On a toy quadcopter, each motor stands in a cup at the end of an arm, and this part keeps it there and hides its leads. From the shaft's axis and the floor: the can is 7 mm across with its front face at 20.4, and a 2.5 mm nose and 0.8 mm shaft rise from it. The cup, 8.8 across, ends at 17.9. On each side it has a lug 1.1 wide that reaches 4.9 from the axis, with its underside at 11.45. The arm, 4.4 wide, has an open channel; its top edge climbs from 17.9 at the cup to 19.2 at 20.35 from the axis. There an upper shell comes down to 21, and a light needs a gap 2.6 wide. The propeller's hub turns from 21.9 up. A hard landing throws about 3 N at the joint. 400,000 a year.

One PP moulding does both jobs: a cap over the can and a 0.75 mm strip along the channel.

The cap grips the can by 0.05 mm. Its roof starts at 20.75, which leaves 0.35 mm for the can's length tolerance, and ends at 21.5, 0.4 mm under the hub. Four windows pierce its top edge.

Two loops, 1.1 mm thick, hang down the cup's sides and snap under the lugs, so the cap can be taken off again to change a motor. Draft leans each loop's inner face out to 4.49 at its bar, so it springs out 0.41 mm over 6.6 mm: strain is 1.5 × 1.1 × 0.41 / 6.6² = 1.6%, which PP takes repeatedly. A loop is an open window, so the mould halves meet in it and no slide is needed.

At the strip's root two posts rise to 21, where the shell holds them down. They stand 2.6 mm apart and let the light out.

The model, in build123d:

```python
"""Motor cap. About its shaft: the cap over the can, its two clips, and the strip that covers the arm's channel."""

from build123d import *

DUCT_R = 19.6
SEAM = 21  # where the shell meets the frame
WALL = 0.75
DRAFT = 1
PLAY = 0.15  # a side, between mouldings that locate each other
EDGE_R = 0.4
ARCH_W = 2.6
ARM_W, ARM_SEAM, ARM_ROOT_SEAM = 4.4, 17.9, 19.2  # the channel deepens toward its root; the cap's strip lies on it
ARM_END = DUCT_R + WALL
POD_R = 4.4
CAP_GRIP = 0.05
LEAD_IN = 0.3
CAP_TOP, CAP_TOP_R, CAP_SHOULDER, CAP_HOLE_D = 21.5, 3.1, 19.6, 3
CAP_ROOM = 0.35  # over the can, for its length's tolerance
CAP_WINDOWS, CAP_WINDOW_W, CAP_WINDOW_R = 4, 2.2, 2.5
CLIP_Y, CLIP_T, CLIP_W, CLIP_END, CLIP_BAR = POD_R + 0.02, 1.1, 3.4, 10.3, 1
LUG_W = 1.1
MOTOR_D = 7
MOTOR_TOP = 20.4
AHEAD = (Align.MIN, Align.CENTER, Align.MIN)


def level(z):
    return Plane.XY.offset(z)


def spun(profile):
    """A solid of revolution about z, from the radius and height of its outside, bottom to top."""
    with BuildPart() as part:
        with BuildSketch(Plane.XZ):
            Polygon((0, profile[0][1]), *profile, (0, profile[-1][1]), align=None)
        revolve(axis=Axis.Z)
    return part.part


def under_strip():
    """About a shaft: all that lies under the seam between the arm and its cap."""
    with BuildPart() as part:
        with BuildSketch(Plane.XZ):
            Polygon((-2 * POD_R, 0), (ARM_END + 1, 0), (ARM_END + 1, ARM_ROOT_SEAM), (ARM_END, ARM_ROOT_SEAM), (POD_R, ARM_SEAM), (-2 * POD_R, ARM_SEAM), align=None)
        extrude(amount=2 * POD_R, both=True)
    return part.part


def cap_hollow():
    """The seat of the can, and the shaft's hole."""
    grip, roof = (MOTOR_D - CAP_GRIP) / 2, MOTOR_TOP + CAP_ROOM
    return spun([(grip + 0.2, ARM_SEAM), (grip, ARM_SEAM + LEAD_IN), (grip, roof - 0.2), (grip - 0.2, roof), (CAP_HOLE_D / 2, roof), (CAP_HOLE_D / 2, CAP_TOP)])


def clip_window():
    """The opening of a clip, from its bar upward."""
    with BuildPart() as part:
        with BuildSketch(Plane.XZ.offset(1 - CLIP_Y)), Locations((0, CLIP_END + CLIP_BAR)):
            Trapezoid(LUG_W + 2 * PLAY, CAP_TOP - CLIP_END, 90 + 0.6 * DRAFT, align=(Align.CENTER, Align.MIN))
        extrude(amount=-CLIP_T - 2)
    return part.part


def cap_clip():
    """On the +y side: a shoulder on the cap's skirt, and a loop that hangs from it."""
    root = POD_R - 0.5
    with BuildPart() as clip:
        for z, width, face in ((ARM_SEAM, CLIP_W, CLIP_Y + CLIP_T), (CAP_SHOULDER, CLIP_W - 0.2, root + 0.1)):
            with BuildSketch(level(z)), Locations((0, root)):
                Rectangle(width, face - root, align=(Align.CENTER, Align.MIN))
        loft(ruled=True)
        with BuildSketch(level(ARM_SEAM)), Locations((0, CLIP_Y + CLIP_T / 2)):
            Rectangle(CLIP_W, CLIP_T)
        extrude(amount=CLIP_END - ARM_SEAM, taper=0.6 * DRAFT)
        add(clip_window(), mode=Mode.SUBTRACT)
    return clip.part


with BuildPart() as cap:
    for x, seam in ((POD_R - 1.5, ARM_SEAM - 0.1), (ARM_END, ARM_ROOT_SEAM)):
        with BuildSketch(Plane.YZ.offset(x)) as section:
            with Locations((0, seam - 0.2)):
                Trapezoid(ARM_W, WALL + 0.2, 90 - 3 * DRAFT, align=(Align.CENTER, Align.MIN))
            fillet(section.vertices().group_by(Axis.Y)[-1], EDGE_R)
    loft(ruled=True)
    # two posts at the root, which the shell holds down
    for side in (-1, 1):
        with BuildSketch(level(ARM_ROOT_SEAM - 0.2)), Locations((ARM_END - WALL / 2 - 0.1, side * (ARM_W + ARCH_W) / 4)):
            Rectangle(WALL + 0.2, (ARM_W - ARCH_W) / 2)
        extrude(amount=SEAM - ARM_ROOT_SEAM + 0.2, taper=DRAFT)
    add(under_strip(), mode=Mode.SUBTRACT)
    add(spun([(POD_R, ARM_SEAM), (POD_R - 0.1, CAP_SHOULDER), (POD_R - 0.3, CAP_TOP - 0.55), (CAP_TOP_R, CAP_TOP)]))
    with PolarLocations(0, 2):
        add(cap_clip())
    add(cap_hollow(), mode=Mode.SUBTRACT)
    with PolarLocations(CAP_WINDOW_R, CAP_WINDOWS, 45), Locations((0, 0, CAP_SHOULDER)):
        Box(POD_R, CAP_WINDOW_W, CAP_TOP - CAP_SHOULDER, align=AHEAD, mode=Mode.SUBTRACT)

result = cap.part
```
